- Connects a hobby servo to the swinging finger of a toy robot's gripper.
- Datum: the top of the servo's output spline, on its axis.
- Spline: 25 teeth, 5.9 mm across, 3.8 mm high, with an M3 thread in its middle. A fixed 13 mm collar lies at its foot.
- Finger arm: a flat steel strip, 7.5 mm wide and 1.52 mm thick, on top of the horn. It has 3.2 mm holes on the axis and 10 mm out, and ends 3.75 mm behind the axis.
- The strip covers the middle screw, which is fitted first; an M3 screw and nut go through the outer hole.
- Torque: 0.4 N m stalled, both ways, with little play at the finger's tip.
- Children refit it to centre the finger.
- 20,000 a year.

One screw 10 mm out can't carry the torque alone: the middle screw ends flush below the strip and doesn't hold it sideways, so the finger would turn about the outer screw, against friction only. So the strip lies in a channel 7.7 mm wide between two ribs 0.8 mm high, which take the torque along the arm. The screw then mostly holds it down.

The arm is 10 mm wide and 2.4 mm thick. That thickness sinks the countersunk middle screw flush, so the strip lies flat over it. It runs to 14.5 mm, which leaves material round the outer hole.

Below it, a hub 8.6 mm across goes 3.2 mm down the spline and stays 0.6 mm clear of the fixed collar. Its wall is about 1.3 mm outside the teeth. Unfilled nylon is tough enough to be pushed on and pulled off again and again.

A two-plate mould parted under the arm makes it, with the spline formed by a pin in the core.

The model, in FreeCAD:

```python
"""Servo horn. z from the top of the spline; the finger's steel strip lies between the two ribs."""

import FreeCAD as App
import Part
from FreeCAD import Vector

HOBBY_SERVO_SPLINE = 5.9  # output spline's outer diameter
HOBBY_SERVO_TEETH = 25  # spline teeth
GRID = 10
HOLE = 3.2  # clearance for M3
STRIP_W = 7.5
HORN_T, HORN_W, HORN_L, HORN_HUB, HORN_HUB_H, HORN_RIB = 2.4, 10, 14.5, 8.6, 3.2, 0.8
SINK_D = 6.72  # ISO 10642 M3

horn = Part.makeBox(HORN_L + HORN_W / 2, HORN_W, HORN_T + HORN_RIB, Vector(-HORN_W / 2, -HORN_W / 2, 0))
horn = horn.makeFillet(2, [e for e in horn.Edges if e.BoundBox.ZLength > HORN_T])
channel_w = STRIP_W + 0.2
horn = horn.cut(Part.makeBox(3 * HORN_L, channel_w, 2 * HORN_RIB, Vector(-1.5 * HORN_L, -channel_w / 2, HORN_T)))

# 25-tooth servo spline
bottom = Vector(0, 0, -HORN_HUB_H)
hub = Part.makeCylinder(HORN_HUB / 2, HORN_HUB_H, bottom)
hub = hub.cut(Part.makeCylinder(HOBBY_SERVO_SPLINE / 2 + 0.02, HORN_HUB_H, bottom))
tooth = Part.makeBox(0.5, 0.28, HORN_HUB_H, Vector(HOBBY_SERVO_SPLINE / 2 - 0.25, -0.14, -HORN_HUB_H))
teeth = [
    tooth.rotated(Vector(0, 0, 0), Vector(0, 0, 1), i * 360 / HOBBY_SERVO_TEETH)
    for i in range(HOBBY_SERVO_TEETH)
]
hub = hub.multiFuse(teeth).removeSplitter()
horn = horn.fuse(hub).removeSplitter()

sink_h = (SINK_D - HOLE) / 2  # 90 degree countersink
horn = horn.cut(Part.makeCylinder(HOLE / 2, HORN_T))
horn = horn.cut(Part.makeCone(HOLE / 2, SINK_D / 2, sink_h, Vector(0, 0, HORN_T - sink_h)))
horn = horn.cut(Part.makeCylinder(HOLE / 2, HORN_T + 2, Vector(GRID, 0, -1)))

result = horn.removeSplitter()
Part.show(result)
```
